The push handle of a mobile washer is a bent tube with two upright legs. Each leg stands in a holder on a vertical post, and this part is that holder.

1. Handle leg: 18 mm steel tube with a 1.5 mm wall, straight for 62 mm from its lower end.
2. Post: 20 mm steel tube. The leg's axis is 22 mm in front of the post's axis.
3. The handle must come out for transport with one ordinary key, and must not rattle when fitted.
4. Load: 50 N per leg, forwards or backwards, at a height of 243 mm above the leg's lower end.
5. The leg's tube must not be dented.
6. Indoor use, splashes of cleaner, in sight of the user.
7. Two per machine, 6,000 a year.

A piece of thick tube does this job: S235, 25 mm outside with a 3 mm wall, sawn to 52 mm. It is welded along the post, touching it, and only then are the two chromed together: welding over chrome gives off poisonous fumes and burns the finish.

The bore is 19 mm, so the 18 mm leg slides in easily. One M6 hole is tapped through the front wall at mid-length. Its screw presses the leg against the far wall and takes out the play. That moves the leg 0.5 mm back from the sleeve's axis: 10 + 12.5 − 0.5 gives the 22 mm asked. The 3 mm wall holds three pitches of thread, enough for a screw tightened to 3 N·m.

At that torque the screw clamps with roughly 3 / (0.2 x 0.006) = 2,500 N. To tip the leg, a push must beat 2,500 x 26 mm = 65 N·m. A pull, the worse case, gives 50 x 243 mm = 12 N·m. Denting is to be tested. The 52 mm length also ends below the leg's bend.

CAD program (build123d, mm):

```python
"""Handle sleeve."""

from build123d import *

M6 = (6, 1)
SLEEVE_D, SLEEVE_WALL, SLEEVE_L = 25, 3, 52
UP = (Align.CENTER, Align.CENTER, Align.MIN)


def turned(outside, inside=None):
    """A solid of revolution about z, from outlines that run the same way."""
    inside = inside or [(0, outside[0][1]), (0, outside[-1][1])]
    with BuildPart() as part:
        with BuildSketch(Plane.XZ):
            Polygon(*[(d / 2, z) for d, z in outside + inside[::-1]], align=None)
        revolve(axis=Axis.Z)
    return part.part


def rod(d, z0, z1, bore=0):
    return turned([(d, z0), (d, z1)], [(bore, z0), (bore, z1)])


def make_tube(d, wall, length):
    return rod(d, 0, length, d - 2 * wall)


d = SLEEVE_D
wall = SLEEVE_WALL
length = SLEEVE_L

with BuildPart() as socket:
    add(make_tube(d, wall, length))
    with Locations(Location((0, 0, length / 2), (90, 0, 0))):
        Cylinder(M6[0] / 2, d, align=UP, mode=Mode.SUBTRACT)

result = socket.part
```
